A two-finger gripper has to be joined to a robot's tool flange, 2,000 times a year. With z = 0 on the flange's spigot face and z outward, the spigot is 62 mm h6 and stands 5 mm above a 100 mm face. It has a 50 mm bore, eight M4 threads 8 mm deep on a 56 mm circle at 22.5 degrees from x, and a 4 mm pin on the same circle on the y axis. The gripper's foot is flat, 48 mm along x and 72 along y, with ears 30 mm wide that reach x = ±38 and have 6.6 mm holes at x = ±32. An air fitting, 16 mm across its corners, reaches back from the foot's centre into the bore. Gripper and workpiece weigh up to 4 kg together, with their centre at most 250 mm out: about 10 N m at rest. Coolant splashes it.

Two sets of screws, one for each neighbour, set the thickness. The eight M4 heads must vanish under the gripper's foot, and the gripper's M6 screws need thread, so the disc is 14 mm thick between the two faces. The M4 heads sink 8 mm and clamp 6. The M6 threads are 9.5 mm deep and stop short of the back.

A 4 mm rim reaches over the 62 mm spigot and centres the disc. It ends 1 mm before the flange's face, so the disc bears on the spigot alone. The 30 mm hole clears the air fitting.

10 N m across half the foot's 72 mm length pulls with about 280 N on two M6 screws, which aluminium holds easily. The part is round, so it is turned from 6061 to 80 mm and drilled. 6061 stands up to coolant splashes unpainted.

CAD program (OpenSCAD, mm):

```openscad
// Gripper adapter.

$fn = 96;
eps = 0.01;

PITCH = 1;      // M6
CLEAR = 4.5;    // M4
EDGE = 0.4;

TOOL_SPIGOT = 62;
TOOL_PCD = 56;
TOOL_ANGLES = [for (k = [0:7]) 22.5 + 360 * k / 8];
TOOL_PIN = [28 * cos(90), 28 * sin(90)];
ADAPTER_T = 14;
ADAPTER_GRIP = 6;
GRIPPER_SCREWS = [[-32, 0], [32, 0]];
ADAPTER_D = 80;
ADAPTER_BORE = 30;
ADAPTER_LOW = -4;

// The turned blank, with free edges chamfered.
module round_blank() {
    outside = ADAPTER_D / 2;
    spigot = TOOL_SPIGOT / 2;
    bore = ADAPTER_BORE / 2;
    rotate_extrude($fn = 192)
        polygon([
            [outside - EDGE, ADAPTER_LOW],
            [outside, ADAPTER_LOW + EDGE],
            [outside, ADAPTER_T - EDGE],
            [outside - EDGE, ADAPTER_T],
            [bore + EDGE, ADAPTER_T],
            [bore, ADAPTER_T - EDGE],
            [bore, EDGE],
            [bore + EDGE, 0],
            [spigot, 0],
            [spigot, ADAPTER_LOW + EDGE],
            [spigot + EDGE, ADAPTER_LOW]
        ]);
}

// A through hole with a counterbore, going down from z = 0.
module drilled(d, depth, sink_d, sink_depth) {
    translate([0, 0, -depth - eps])
        cylinder(h = depth + eps, d = d);
    translate([0, 0, -sink_depth])
        cylinder(h = sink_depth + eps, d = sink_d);
}

// A blind tapped hole, with its tap drill running two pitches deeper.
module tapped(d, pitch, depth) {
    r = d / 2;
    core = (d - pitch) / 2;
    deep = depth + 2 * pitch;
    rotate_extrude()
        polygon([
            [0, eps],
            [0, -deep - core * tan(20)],
            [core, -deep],
            [core, -depth],
            [r, -depth],
            [r, eps]
        ]);
}

module gripper_adapter() {
    difference() {
        round_blank();

        // flange screws
        for (a = TOOL_ANGLES)
            rotate([0, 0, a])
                translate([TOOL_PCD / 2, 0, ADAPTER_T])
                    drilled(CLEAR, ADAPTER_T, 8, ADAPTER_T - ADAPTER_GRIP);

        // pin
        translate([TOOL_PIN[0], TOOL_PIN[1], -0.5])
            cylinder(h = ADAPTER_T + 0.5 + eps, d = 4);

        // gripper screws
        for (p = GRIPPER_SCREWS)
            translate([p[0], p[1], ADAPTER_T])
                tapped(6, PITCH, 9.5);
    }
}

gripper_adapter();
```
